Three motor leads, each 3.5 mm thick, must pass over a motor bell that spins at up to 11,100 rpm and then down behind it, without ever touching it. Taking the motor's axis and mounting face as datum, the bell is 35 mm across, the motor ends 48 mm aft, the battery begins about 63 mm aft, and the foam roof lies 24.7 mm above the axis, with foam on both sides that can be shaped to hold the piece. It goes in from behind through the canopy opening, comes out again for a change of motor, and 3,000 are made a year.

The room over the bell is about 7 mm high, and the leads need 3.5 of it, so the guard has to be thin. I mould it in nylon with 1 mm walls, as an L-shaped trough that is open above and behind.

Its floor passes 1.5 mm over the bell. The leg drops 2 mm behind the motor's end and reaches 13 mm below the axis, so the leads stay covered until they are past the shaft. The trough is about 13 mm wide inside, and three leads side by side take 11. Where floor meets leg, the leads bend over a 3 mm radius and not an edge.

A 20 mm wide flange, 1 mm thick, runs along both sides at the top and slides into grooves in the foam. A dab of hot-melt keeps it there and peels off. The sides lean in toward the foot for draft.

The part in CadQuery (millimetres):

```python
"""Lead guard. It slides in from behind, with its flanges in the foam's grooves.

y runs aft, with the motor's mounting face at y 52; z runs up from the motor's axis.
"""

import cadquery as cq

GUARD_Y, GUARD_Z = (63, 102, 109), (-13, 19, 24.6)  # its front, its leg and its rear; its foot, its floor and its top
GUARD_W, GUARD_FLANGE, GUARD_T = 15, 20, 1


def guard_channel():
    """The leads' way in the guard: along its floor, round a corner and down its leg."""
    (front, leg, rear), (foot, floor, top) = GUARD_Y, GUARD_Z
    return (
        cq.Workplane("YZ")
        .workplane(offset=-GUARD_W)
        .polyline([
            (front - 1, floor + GUARD_T),
            (leg + GUARD_T, floor + GUARD_T),
            (leg + GUARD_T + 0.4, foot - 1),
            (rear + 5, foot - 1),
            (rear + 5, top + 1),
            (front - 1, top + 1),
        ])
        .close()
        .extrude(2 * GUARD_W)
        .edges(cq.selectors.NearestToPointSelector((0, leg + GUARD_T, floor + GUARD_T)))
        .fillet(GUARD_T + 2)
        .intersect(guard_taper(GUARD_T))
    )


def guard_taper(inset):
    half, (foot, _, top) = GUARD_W / 2 - inset, GUARD_Z
    return (
        cq.Workplane("XZ")
        .polyline([(-half, top + 2), (half, top + 2), (half - 0.45, foot - 2), (0.45 - half, foot - 2)])
        .close()
        .extrude(-GUARD_Y[2] - 10)
    )


(front, leg, rear), (foot, floor, top) = GUARD_Y, GUARD_Z
flange = (
    cq.Workplane("XY", origin=(0, (front + rear) / 2, top - GUARD_T))
    .rect(GUARD_FLANGE, rear - front)
    .extrude(GUARD_T)
    .edges("|Z")
    .fillet(2)
)
guard = (
    cq.Workplane("YZ")
    .workplane(offset=-GUARD_W)
    .polyline([(front + 0.1, floor), (leg, floor), (leg + 0.4, foot), (rear - 0.4, foot), (rear, top), (front, top)])
    .close()
    .extrude(2 * GUARD_W)
    .edges(cq.selectors.NearestToPointSelector((0, leg, floor)))
    .fillet(2)
    .intersect(guard_taper(0))
    .union(flange)
    .cut(guard_channel())
)

result = guard
```
